Two of these form the sides of the frame round one wing actuator of a hopping microrobot; 80 are needed a year, and every milligram counts. Positions are from the middle of the inner edge, x outward and z up: 0.16 mm sheets meet the part at x 0.74 (back) and 7.87 (front), at z ±3.90 (decks), at x 3.1 and 5.3 outside the decks (ribs), on the inner edge at z ±2.5 (plates to the leg) and on the outer edge, x 8.4, at z ±1.82 (bars). The actuator, 6 mm across, goes in sideways and lies between x 1.1 and 6.9; its end cap, 6.9 mm tall, seats at x 1.1 and has 7.6 mm shoulders that must stop on the outer face. The actuator's outer end is bare and live at 1925 V and moves out to x 6.7; no spark may reach the frame. The frame carries 0.5 N alternating at 330 Hz and 0.24 N in a landing.

The actuator is wider than the frame, so the plate is mostly a hole: a window of 6.4 × 7.0 mm in a plate of 8.4 × 9.0. It lets the 6 mm actuator in from the side, guides the 6.9 mm cap with 0.05 mm above and below, and stops its shoulders.

I cut it by laser from 0.16 mm carbon laminate, which is stiff enough to leave narrow strips round the window. Carbon conducts, but the window leaves 0.75 mm of air round the live end, about twice what 1925 V can jump between smooth faces. From the points of cut fibres it can jump farther, so the first frame must hold 1925 V with its actuator in before I cut the rest. Each sheet that meets it gets a 0.2 mm slot, one ply and its glue. The decks, front and back have closed slots for 0.8 mm tabs, so the frame holds itself square before gluing. Ribs, bars and leg plates go into open notches, because they are added later from outside. The leg plates' notches are 0.45 mm deep with a small lead-in, as each frame has to find both plates at once. The corners slope to 8.1 mm at the ends, and the inner edge is scalloped by 0.35 mm.

The model, in CadQuery:

```python
"""Side plate, drawn flat: y here is the brief's z, and the thickness runs along z."""

import cadquery as cq

PLY = 0.16                      # airframe laminate
SLOT = 0.2
TAB = 0.8
TAB_SLOT = TAB + SLOT
CORNER = 0.08                   # inside corners, as the beam leaves them, and the lead-in of slots and tabs
MOUNT_X = 7.95                          # outer face of the front sheet, and the bottom of the bars' notches
GUIDE_Z = 1.9                           # from the middle to the outer face of each bar
FRAME_L, FRAME_H, FRAME_END_H, FRAME_SLOPE = 8.4, 9, 8.1, 2.3
WINDOW_X, WINDOW_L, WINDOW_H = 1.1, 6.4, 7
SCALLOP, SCALLOP_H = 0.35, 4.2
BACK_X = 0.66
BACK_TAB_Z = 1.3
FRONT_X, FRONT_TAB_PITCH = MOUNT_X - PLY, 2.9
DECK_Z = 3.82
DECK_PITCH = 2.2
RIB_H = FRAME_H / 2 - DECK_Z - PLY
BAR_W = FRAME_L - MOUNT_X
CROSS_Z = 2.5
CROSS_NOTCH = 0.45

window = (
    cq.Workplane("XY")
    .center(WINDOW_X + WINDOW_L / 2, 0)
    .rect(WINDOW_L, WINDOW_H)
    .extrude(PLY)
    .edges("|Z")
    .fillet(CORNER)
)

# a slot that opens toward -x at the origin, with its lead-in
cross_slot = (
    cq.Workplane("XY")
    .polyline([
        (0, SLOT / 2 + CORNER), (CORNER, SLOT / 2), (CROSS_NOTCH, SLOT / 2),
        (CROSS_NOTCH, -SLOT / 2), (CORNER, -SLOT / 2), (0, -SLOT / 2 - CORNER),
    ])
    .close()
    .extrude(PLY)
)

result = (
    cq.Workplane("XY")
    .moveTo(0, SCALLOP_H / 2)
    .lineTo(0, FRAME_END_H / 2)
    .lineTo(FRAME_SLOPE, FRAME_H / 2)
    .lineTo(FRAME_L - FRAME_SLOPE, FRAME_H / 2)
    .lineTo(FRAME_L, FRAME_END_H / 2)
    .lineTo(FRAME_L, -FRAME_END_H / 2)
    .lineTo(FRAME_L - FRAME_SLOPE, -FRAME_H / 2)
    .lineTo(FRAME_SLOPE, -FRAME_H / 2)
    .lineTo(0, -FRAME_END_H / 2)
    .lineTo(0, -SCALLOP_H / 2)
    .threePointArc((SCALLOP, 0), (0, SCALLOP_H / 2))
    .close()
    .extrude(PLY)
    .cut(window)
    .center(FRAME_L / 2, 0)
    .rarray(DECK_PITCH, 2 * DECK_Z + PLY, 3, 2)                 # deck tabs
    .slot2D(TAB_SLOT, SLOT)
    .cutThruAll()
    .rarray(DECK_PITCH, FRAME_H, 2, 2)                          # cross ribs
    .rect(SLOT, 2 * RIB_H)
    .cutThruAll()
    .center(-FRAME_L / 2, 0)
    .pushPoints([(FRONT_X + PLY / 2, y) for y in (-FRONT_TAB_PITCH, 0, FRONT_TAB_PITCH)])
    .slot2D(TAB_SLOT, SLOT, 90)
    .cutThruAll()
    .pushPoints([(BACK_X + PLY / 2, y) for y in (-BACK_TAB_Z, BACK_TAB_Z)])
    .slot2D(TAB_SLOT, SLOT, 90)
    .cutThruAll()
    .pushPoints([(FRAME_L, y) for y in (-GUIDE_Z + PLY / 2, GUIDE_Z - PLY / 2)])    # guide bars
    .rect(2 * BAR_W, SLOT)
    .cutThruAll()
    .cut(cross_slot.translate((0, CROSS_Z, 0)))                 # cross plates
    .cut(cross_slot.translate((0, -CROSS_Z, 0)))
)
```
